A slim cover encloses the front and sides of the tower in which a measuring machine's ram rises; a flat plate closes its back. From the lower edge, and from the ram's axis: the cover below ends in an outline 160 mm wide in front, at 75 mm ahead of the axis, and stops 102 behind it; carried on to the back plate, 133 behind, the outline is 186 wide. The cap above begins at 832 mm up, 112 wide in front and 138 at the back, and a tongue on it, 96 wide, hangs 25 mm lower across the front. Inside, moving parts reach 57 ahead and 53 to either side. A pressure gauge with a 16 mm neck sits in front, 22 up. The cover rides on the moving carriage, so it should be light, and it comes off forward for service: M4 screws through the back plate hold it by six separate blocks, bonded inside its back edges 60, 410 and 800 up. 60 a year.

This is a large, thin cover with no load, needed 60 times a year. Vacuum forming in ABS needs only a simple mould, while an injection mould of this size would never pay back.

The given outlines suit the process. The cover widens by 13 mm a side from front to back, which is 3.6° of draft, so it lifts off the mould toward its open back. Outer edges are rounded to 14 mm, since a sheet thins in tight corners.

The wall is 2.5 mm. At the narrow top that leaves 15.5 mm in front of the moving parts, and where they reach widest the sides still clear them.

After forming it is trimmed at both ends and along the back, 0.2 short of the plate. A notch 97 wide and 25.5 deep takes the cap's tongue with 0.5 mm of gap all round. The gauge gets a 16.5 mm hole.

CAD program (FreeCAD, mm):

```python
"""Tower shell. The z axis is the ram's, the lower edge lies at z = 390, and the front faces -Y."""

import math

import FreeCAD as App
import Part
from FreeCAD import Vector

BOND, SEAM = 0.1, 0.5  # half the gap to the back plate, and the gap between two covers
FORM_RADIUS = 14
NECK = 16  # panel parts have an M16 x 1 neck
PANEL_HOLE = NECK + 0.5
MAST = (80, 50, 6, 2)
MAST_Y = 83
TOWER_SKIN = 2.5
TOWER_FRONT, TOWER_BACK, TOWER_Z = -75, MAST_Y + MAST[1], (390, 1222, 1604)  # foot, cap's edge, top
TOWER_HALF, TOWER_FLARE = (80, 45), 13  # the front's half width at foot and top; the back is wider
CAP_TONGUE, NOTCH_CORNER = (96, 25), 1.5  # the cap's edge steps down across the front: wide, deep
GAUGE_AT = Vector(0, TOWER_FRONT, 412)


def block(x, y, z):
    """A box between two values on each axis."""
    return Part.makeBox(x[1] - x[0], y[1] - y[0], z[1] - z[0], Vector(x[0], y[0], z[0]))


def centred(size):
    return (-size / 2, size / 2)


def tower_form(inset):
    """The form's +X side, with its front edge rounded. Inset gives it one wall further in."""
    z0, z1 = 300, 1300
    front, back = TOWER_FRONT + inset, 200
    lean = (TOWER_HALF[1] - TOWER_HALF[0]) / (TOWER_Z[2] - TOWER_Z[0])
    flare = TOWER_FLARE / (TOWER_BACK - TOWER_FRONT)

    def side(y):
        x = TOWER_HALF[0] + lean * (z0 - TOWER_Z[0]) + flare * (y - TOWER_FRONT)
        return x - inset * math.sqrt(1 + lean**2 + flare**2)

    outline = Part.makePolygon([
        Vector(-100, front, z0),
        Vector(side(front), front, z0),
        Vector(side(back), back, z0),
        Vector(-100, back, z0),
        Vector(-100, front, z0),
    ])
    form = Part.Face(outline).extrude(Vector(lean * (z1 - z0), 0, z1 - z0))
    edges = [
        e for e in form.Edges
        if e.BoundBox.ZLength > 1 and e.CenterOfMass.x > 0 and e.CenterOfMass.y < front + 0.01
    ]
    return form.makeFillet(FORM_RADIUS - inset, edges)


def cap_tongue(grown=0, corner=0):
    width, depth = CAP_TONGUE
    tongue = block(centred(width + 2 * grown), (-100, 0), (TOWER_Z[1] - depth - grown, TOWER_Z[2]))
    if corner:
        tongue = tongue.makeFillet(corner, [e for e in tongue.Edges if e.BoundBox.YLength > 1])
    return tongue


# One half of the wall, trimmed to a box, and its mirror image
half = tower_form(0).cut(tower_form(TOWER_SKIN))
half = half.common(block((0, 150), (-100, TOWER_BACK - 2 * BOND), TOWER_Z[:2]))
tower = half.fuse(half.mirror(Vector(0, 0, 0), Vector(1, 0, 0))).removeSplitter()

tower = tower.cut(cap_tongue(SEAM, NOTCH_CORNER))
tower = tower.cut(Part.makeCylinder(PANEL_HOLE / 2, TOWER_SKIN + 2, GAUGE_AT - Vector(0, 1, 0), Vector(0, 1, 0)))

result = tower
Part.show(result)
```
